- Main beam along one side of a driverless field cart, above two wheels 900 mm apart. Four a year; outdoors.
- Datum: y back from the front axle, x and z from the beam's middle.
- Tyre tops lie at z = -36. The rear wheel's legs clamp the beam's sides, 80 apart.
- Steering head's plug, inside from y = 68: M6 from above at x ±24, y 78 and 145.
- Rear block, inside: M6 from above at x ±24, y 885 and 955. Legs: M8 from each side at y 865 and 935, z ±9; 6 mm dowels at y 877 and 923.
- Frame braces: M6 crosswise, y 88 and 1005, z ±9, free to settle.
- Box, ending at y = 1200: M6 upright through, x ±24, y 658 and 1155.
- Stop bracket: M6 crosswise, y 494, z ±9.
- Steering bracket on top: M6 from inside at (18.0, 369.6) and (23.5, 392.0).
- Load: 325 N between the wheels.

The legs fix the width at 80 mm. A height of 40 mm leaves 16 mm above the tyre. I take 80 x 40 x 2.5 mm tube in 6063-T6, sawn to 1127 mm and drilled in a jig. Its I is about 159,000 mm⁴, so 325 N at mid-span bends it 325 x 900³ / (48 x 70,000 x 159,000) = 0.4 mm.

Where a plug fills the tube, plain clearance holes do. Where it's hollow, a bolt would crush it. The box's and stop bracket's bolts therefore get 10.2 mm holes in the near wall and 6.6 mm in the far one: a sleeve drops in and stands on the far wall.

The braces' holes are 7.5 mm, which lets M6 screws shift before they're tightened. Under the steering bracket, two 13 mm holes in the bottom wall admit the key and drain water. The tube ends at y = 1195, 40 mm behind the last bolts and just inside the box's end.

CAD program (build123d, mm):

```python
"""Side beam."""

from collections import namedtuple
from math import cos, radians, sin
from build123d import *

WHEELBASE = 900
BEAM_W = 80
BEAM_H = 40
BEAM_WALL = 2.5
BEAM_FRONT, BEAM_REAR = 68, 1195
TUBE_R = 2  # outer corners of the tubes
SLEEVE_HOLE = 10.2
BEAM_BOLT_X = 24  # two rows of screws along a beam
FRONT_RAIL_Y = 63
REAR_RAIL_Y = 1030
KNEE_CRANK = 25  # from the rail toward the beam's middle, which keeps the front ones clear of the forks
KNEE_Y = (FRONT_RAIL_Y + KNEE_CRANK, REAR_RAIL_Y - KNEE_CRANK)
KNEE_SCREW_Z, KNEE_PLAY_D = 9, 7.5  # their screws cross the beam in wide holes, so that a knee can settle against its plate
NECK_BOLT_Y = (78, 145)
LEVER_R = 72
SKEW = 14  # the actuator lies aslant on the beam
LEVER_ANGLE = 180 - SKEW
BRACKET_SCREWS = (13, 36)  # behind the pin
STROKE = 100
RETRACTED = 300
ACTUATOR_L = RETRACTED + STROKE / 2
LEG_SCREW_Y, LEG_SCREW_Z = 35, 9
LEG_DOWEL_Y = 23
BLOCK_BOLT_Y = (885, 955)
BOX_L = 560
BOX_FRONT = 640
PLY = 6
BOX_REAR = BOX_FRONT + BOX_L
CLEAT_W = 24
LID_CLEAT_Y = (BOX_FRONT + PLY + CLEAT_W / 2, BOX_REAR - PLY - CLEAT_W / 2)
BOX_BOLT_Y = (LID_CLEAT_Y[0], 1155)
PORTAL_Y = 470
PORTAL_BOLT = 24
PORTAL_BOLT_Z = 9
PITCH = {3: 0.5, 4: 0.7, 5: 0.8, 6: 1, 8: 1.25, 10: 1.5}
CLEAR = {3: 3.4, 4: 4.5, 5: 5.5, 6: 6.6, 8: 9}
UP = (0, 0, 1)
DOWN = (0, 0, -1)
LEFT = (-1, 0, 0)
RIGHT = (1, 0, 0)
AFT = (0, 1, 0)
ON_FLOOR = (Align.CENTER, Align.CENTER, Align.MIN)
BOTH = (-1, 1)


def polar(r, angle):
    return r * cos(radians(angle)), r * sin(radians(angle))


Holes = namedtuple("Holes", "spots along d depth kind", defaults=["plain"])


def drill(sets):
    """Cuts sets of holes in the piece that is being built. Under a blind thread the core hole goes on for three pitches."""
    for holes in sets:
        with Locations(*[Plane(spot, z_dir=holes.along).location for spot in holes.spots]):
            Cylinder(holes.d / 2, holes.depth, align=ON_FLOOR, mode=Mode.SUBTRACT)
            if holes.kind == "tapped":
                Cylinder((holes.d - PITCH[holes.d]) / 2, holes.depth + 3 * PITCH[holes.d], align=ON_FLOOR, mode=Mode.SUBTRACT)


def on_level(spots, z):
    return [(x, y, z) for x, y in spots]


def sleeved(spots, along, size, wall):
    """The holes for bolts through a tube, and for their sleeves in its near wall."""
    return [Holes(spots, along, CLEAR[6], size), Holes(spots, along, SLEEVE_HOLE, wall)]


NECK_BOLTS = [(s * BEAM_BOLT_X, y) for s in BOTH for y in NECK_BOLT_Y]
BLOCK_BOLTS = [(s * BEAM_BOLT_X, y) for s in BOTH for y in BLOCK_BOLT_Y]
LEVER_PIN = polar(LEVER_R, LEVER_ANGLE)
SLANT = polar(1, 90 - SKEW)  # from the lever's pin to the bracket's


def behind_lever(distance, aside=0):
    return LEVER_PIN[0] + distance * SLANT[0] + aside * SLANT[1], LEVER_PIN[1] + distance * SLANT[1] - aside * SLANT[0]


BRACKET_BOLTS = [behind_lever(ACTUATOR_L + s) for s in BRACKET_SCREWS]
BOX_BOLTS = [(s * BEAM_BOLT_X, y) for s in BOTH for y in BOX_BOLT_Y]
LEG_SCREWS = [(WHEELBASE + a * LEG_SCREW_Y, b * LEG_SCREW_Z) for a in BOTH for b in BOTH]  # y, and z from the beam's middle
LEG_DOWELS = [(WHEELBASE + s * LEG_DOWEL_Y, 0) for s in BOTH]
PORTAL_BOLTS = [(PORTAL_Y + PORTAL_BOLT, s * PORTAL_BOLT_Z) for s in BOTH]
KNEE_SCREWS = [[(y, s * KNEE_SCREW_Z) for s in BOTH] for y in KNEE_Y]  # front, rear
BEAM_HOLES = [Holes(on_level(NECK_BOLTS + BLOCK_BOLTS + BRACKET_BOLTS, BEAM_H / 2), DOWN, CLEAR[6], BEAM_WALL),
              *sleeved(on_level(BOX_BOLTS, BEAM_H / 2), DOWN, BEAM_H, BEAM_WALL),
              Holes(on_level(BRACKET_BOLTS, -BEAM_H / 2), UP, 13, BEAM_WALL),  # for the key, and as drains
              Holes([(BEAM_W / 2, y, z) for y, z in LEG_SCREWS], LEFT, CLEAR[8], BEAM_WALL),
              Holes([(-BEAM_W / 2, y, z) for y, z in LEG_SCREWS], RIGHT, CLEAR[8], BEAM_WALL),
              Holes([(BEAM_W / 2, y, z) for y, z in PORTAL_BOLTS + LEG_DOWELS], LEFT, CLEAR[6], BEAM_WALL),
              Holes([(-BEAM_W / 2, y, z) for y, z in LEG_DOWELS], RIGHT, CLEAR[6], BEAM_WALL),
              Holes([(-BEAM_W / 2, y, z) for y, z in PORTAL_BOLTS], RIGHT, SLEEVE_HOLE, BEAM_WALL),
              *[Holes([(s * BEAM_W / 2, y, z) for pair in KNEE_SCREWS for y, z in pair], (-s, 0, 0), KNEE_PLAY_D, BEAM_WALL) for s in BOTH]]
width = BEAM_W
height = BEAM_H
wall = BEAM_WALL
start = BEAM_FRONT
end = BEAM_REAR
holes = BEAM_HOLES

with BuildPart() as piece:
    with BuildSketch(Plane.XZ.offset(-start)):
        RectangleRounded(width, height, TUBE_R)
        Rectangle(width - 2 * wall, height - 2 * wall, mode=Mode.SUBTRACT)
    extrude(amount=end - start, dir=AFT)
    drill(holes)

result = piece.part
```
